An exoskeleton's ankle is moved by ball screws whose nuts are spun by hollow motors. This is the hollow rotor shaft. z = 0 is the lower bearing's lower face, up is positive.

- Ball nut: flange face at -86, 44 mm across, four M3 screws on an 18 mm radius; body 28 mm, 32 long, above it.
- Lower bearing 25 x 37 x 7, from 0.
- Motor rotor, bore 24, from 13 to 35, bonded.
- Upper bearing 20 x 32 x 7, from 44; then a lock nut M20 x 1, 6 high.
- Encoder ring, bore 18.5, from 57 to 64, bonded.
- The screw is 15 mm. A bearing on its tail, 16 mm outside, slides inside the shaft from about -37 to 126. It takes a side load, as the actuator's pivot lies 31 mm off the screw's axis: about 50 N at the top of the travel, up to 430 N at the bottom.

The thrust is 0.9 kN either way, the torque 1.6 Nm, at 6,000 rpm and more. All bearings and the rotor go on from above. Twenty a year.

Everything threads on from above, so the diameters fall steadily upward: 44, 37, 30, 28, 25, 24, 20 and 18.5 mm. That is a turned part, nut seat first, then all journals between jaws and centre.

The bell at the bottom is 44 mm wide for the nut's screws and takes its body in a 28.03 mm seat. A 30 mm neck ends in the shoulder for the lower bearing. This shoulder takes thrust upward, the lock nut takes it downward. The top 1 mm of the neck is turned down to 28 mm, as the bearing's inner ring is only some 28.5 mm across: at the full 30 mm the shoulder would stand 0.75 mm over the seal all round and might rub it.

The bore is 16.25 mm up to the top at 127, so the tail bearing stays guided over its whole travel. This leaves a wall of 1.1 mm in the tail, which carries the encoder ring and, near the top of the travel, the tail bearing. At the lock nut's thread about 1.3 mm remains; 900 N there is some 13 MPa. The tail bearing's 50 N, some 70 mm higher up, bends it with 3.5 Nm and adds about 12 MPa.

With stress so low, 7075 is strong enough, and a light shaft speeds up and reverses with less torque. But the bore is also the tail bearing's track: the screw moves 10 mm a turn, so a steel ring slides there at 1 m/s and more, and would score bare aluminium. So the bore is hard-anodised, about 0.04 mm thick, and greased at assembly. Half of the layer grows inward, so the bore is turned to 16.29 mm and finishes at the model's 16.25 mm. All other seats and the threads are masked, to keep their sizes.

The model, in FreeCAD:

```python
"""Ankle shaft. Here z = 0 lies 46 mm above the brief's: the lower bearing's lower face is at -46."""

import math
import FreeCAD as App
import Part
from FreeCAD import Vector

PITCH = {2.5: 0.45, 3: 0.5, 4: 0.7, 5: 0.8, 6: 1.0, 8: 1.25, 10: 1.5}
LEAD_IN = 0.5
BOND = 0.05
RUN = 0.03
NUT_D = 28
NUT_FLANGE_D = 44
NUT_L = 32
NUT_SCREW_R = 18
SCREW_BORE = 16.25  # finished size, hard-anodised 0.04 thick and greased: the tail bearing slides in it
SHOULDER_D = 28  # bears on the lower bearing's inner ring, clear of its seal
CAN_Z = -47
LID_TOP = 5
BELL_Z = -132
TAIL_Z = 81
UP = Vector(0, 0, 1)


def polar(r, degrees):
    return r * math.cos(math.radians(degrees)), r * math.sin(math.radians(degrees))


def circle_of(r, count, z, start=0):
    """Places on a bolt circle: so many at even steps."""
    return [Vector(*polar(r, start + 360 * k / count), z) for k in range(count)]


def turned(*rows):
    """Revolves a closed profile of (diameter, z) or (diameter, z, chamfer) about z."""
    points = []
    for before, row, after in zip([rows[-1], *rows], rows, [*rows[1:], rows[0]]):
        here = Vector(row[0] / 2, 0, row[1])
        if len(row) > 2:
            for other in (before, after):
                way = Vector(other[0] / 2, 0, other[1]) - here
                way.normalize()
                points.append(here + way * row[2])
        else:
            points.append(here)
    profile = Part.Face(Part.makePolygon(points + [points[0]]))
    return profile.revolve(Vector(0, 0, 0), UP, 360)


def drilled(shape, d, depth, places, way=UP):
    return shape.cut([Part.makeCylinder(d / 2, depth, place, way) for place in places])


def tapped(shape, d, depth, places, way=UP):
    shape = drilled(shape, d, depth, places, way)
    return drilled(shape, round(d - PITCH[d], 1), depth + 2 * PITCH[d], places, way)


shaft = turned(
    (NUT_D + RUN, BELL_Z, LEAD_IN), (NUT_FLANGE_D, BELL_Z, LEAD_IN), (NUT_FLANGE_D, -114), (37, -110), (37, -97), (30, -92),
    (30, CAN_Z), (SHOULDER_D, CAN_Z), (SHOULDER_D, CAN_Z + 1), (25, CAN_Z + 1), (25, -33),
    (24 - BOND, -33), (24 - BOND, -9), (20, -9), (20, LID_TOP + 6, 0.45), (18.5, LID_TOP + 6), (18.5, TAIL_Z, 0.3),
    (SCREW_BORE, TAIL_Z), (SCREW_BORE, BELL_Z + NUT_L + 1), (NUT_D + RUN, BELL_Z + NUT_L + 1))
shaft = tapped(shaft, 3, 7.5, circle_of(NUT_SCREW_R, 4, BELL_Z, 45))

result = shaft
Part.show(result)
```
